Each boot of our toy robot has a window over the toes, and this panel closes it. It should shine like metal. One shape for both boots, 200,000 a year.

Heights are from the floor, on the boot's centre line.
- Window: a half-moon, 28 wide, flat foot at 19, top at 28.6, cut straight from the front through a 1.8 wall of white ABS. Its outer edge has a 0.7 bevel all round.
- The wall leans back: its outer face is about 31.7 ahead of the boot's middle at height 19, 28.3 at 25 and 25.3 at the top. It also curves round the toe.
- Inside, a deck lies at 29.3, and 1.4 mm is free behind the wall at the tightest place, beside the gearcase. Below the window a tab of the sole fills a notch in the wall, up to 17.6. The panel can go in from inside before the boot is closed.

Toes hit furniture, and a child may press with 20 N. Nothing sharp may stand proud.

A metallic shine on a curved plastic part means plating, and ABS takes chrome well. So I mould the panel in ABS and plate it with 15 µm of copper, nickel and chrome, masking the flange, because the flange is cemented and cement needs bare plastic.

The face follows the boot's curve, 0.4 below its surface, so no plated edge stands out of the boot. But the window's bevel bares up to 0.3 of the panel's edge, and a finger would catch on a sharp one, so that edge has a 0.3 radius all round. The panel fits the window with 0.1 all round. Behind the wall a flange about 1 thick reaches up to 0.9 past the window, so the panel cannot be pulled out. It ends at height 29.0, under the deck. A press loads the cement: 20 N on about 50 mm² is 0.4 MPa.

The whole panel is 2.5 deep, 1.1 of it behind the wall, which stays inside the free 1.4 mm, with about 0.3 to spare. It parts in the flange and is gated on the flange's foot, so neither mark shows in the chrome.

CAD program (CadQuery, mm):

```python
"""Toe panel."""

import math
import cadquery as cq

THIN = 1.5  # the boot's wall, without the toe cap that adds 0.3 outside
BOOT_ROWS = [(7.4, 19, -33.7, 32.2, 2.45), (13, 18.8, -33, 32, 2.45), (19, 18.4, -31.4, 31.7, 2.5), (25, 17.8, -27.9, 31.3, 2.55), (29, 17.2, -24.6, 30.9, 2.6), (32, 16.8, -22.3, 30.5, 2.65)]
HEEL_FULLNESS = 2.7
BOOT_DECK_Z = 29.3
TOE_WINDOW = [(0, 28.6), (6.5, 27.9), (11.8, 25.3), (14, 21.8), (12.6, 19.5), (7, 19), (0, 19)]  # x, z
TOE_TAB = (15.4, 17.6, 6)  # the sole's tab below the window: width, top, corner


def evenly(rows, count):
    """Rows at even steps, on curves that pass through the given ones and never overshoot them."""
    steps = [math.dist(a, b) for a, b in zip(rows, rows[1:])]
    rates = [[(v - u) / h for u, v in zip(a, b)] for a, b, h in zip(rows, rows[1:], steps)]
    slopes = [rates[0], *([2 * p * q / (p + q) if p * q > 0 else 0 for p, q in zip(a, b)] for a, b in zip(rates, rates[1:])), rates[-1]]
    out = []
    for i in range(count):
        s, k = i * sum(steps) / (count - 1), 0
        while k < len(steps) - 1 and s > steps[k]:
            s, k = s - steps[k], k + 1
        t, h = s / steps[k], steps[k]
        out.append([(1 + 2 * t) * (1 - t) ** 2 * a + t * (1 - t) ** 2 * h * p + t * t * (3 - 2 * t) * b + t * t * (t - 1) * h * q
                    for a, b, p, q in zip(rows[k], rows[k + 1], slopes[k], slopes[k + 1])])
    return out


def neighbours(rows):
    return [(rows[max(k - 1, 0)], row, rows[min(k + 1, len(rows) - 1)]) for k, row in enumerate(rows)]


def arch(half, depth, fullness, count):
    """Evenly spaced points on half a superellipse, from +half over depth to -half."""
    fine = []
    for k in range(201):
        rise = math.sin(k * math.pi / 200) ** (2 / fullness) if 0 < k < 200 else 0
        across = math.cos(k * math.pi / 200)
        fine.append(cq.Vector(half * math.copysign(abs(across) ** (2 / fullness), across), depth * rise))
    run = [0]
    for a, b in zip(fine, fine[1:]):
        run.append(run[-1] + (b - a).Length)
    points, i = [fine[0]], 0
    for k in range(1, count):
        s = run[-1] * k / count
        while run[i + 1] <= s:
            i += 1
        points.append(fine[i] + (fine[i + 1] - fine[i]) * ((s - run[i]) / (run[i + 1] - run[i])))
    return [*points, fine[-1]]


def boot_outline(z, half, toe, heel, fullness):
    front, back = arch(half, toe, fullness, 14), arch(half, heel, HEEL_FULLNESS, 14)
    points = [*back[7::-1], *front[1:-1], *back[:6:-1]][:-1]
    edge = cq.Edge.makeSpline([p + cq.Vector(0, 0, z) for p in points], periodic=True, parameters=list(range(29)))
    return cq.Wire.assembleEdges([edge])


def boot_body(wall):
    """A body that much inside the boot's skin, without the toe cap; it runs out past both ends."""
    rows = []
    for below, row, above in neighbours(evenly(BOOT_ROWS, 8)):
        half, toe, heel = (wall * math.hypot(1, (above[i] - below[i]) / (above[0] - below[0])) for i in (1, 2, 3))
        rows.append((row[0], row[1] - half, row[2] + toe, row[3] - heel, row[4]))
    rows[0], rows[-1] = ([u + (u - v) / 8 for u, v in zip(end, inner)] for end, inner in (rows[:2], rows[:-3:-1]))
    return cq.Workplane(obj=cq.Solid.makeLoft([boot_outline(*row) for row in rows]))


def toe_window(more):
    """The toe panel's outline, drawn out straight along y."""
    points = [*TOE_WINDOW, *((-x, z) for x, z in TOE_WINDOW[-2:0:-1])]
    half, top, bottom = max(x for x, _ in points), TOE_WINDOW[0][1], TOE_WINDOW[-1][1]
    middle = (top + bottom) / 2
    outline = [(x * (1 + more / half), middle + (z - middle) * (1 + more / (top - middle))) for x, z in points]
    return cq.Workplane("XZ", origin=(0, -40, 0)).spline(outline, periodic=True, makeWire=True).extrude(-26)


bottom, top = TOE_TAB[1] + 0.5, BOOT_DECK_Z - 0.3
flange = (
    toe_window(0.9)
    .intersect(cq.Workplane("XY", origin=(0, 0, bottom)).rect(400, 400).extrude(top - bottom))
    .intersect(boot_body(THIN + 0.05))
)

panel = (
    toe_window(-0.1)
    .intersect(boot_body(0.1))
    .faces("<Y").edges().fillet(0.3)  # the window's bevel bares this edge to fingers
    .union(flange)
    .cut(boot_body(THIN + 1.1))
    .cut(cq.Workplane("XZ", origin=(0, -17.8, 0)).rect(400, 400).extrude(-17.8))
)

result = panel
```
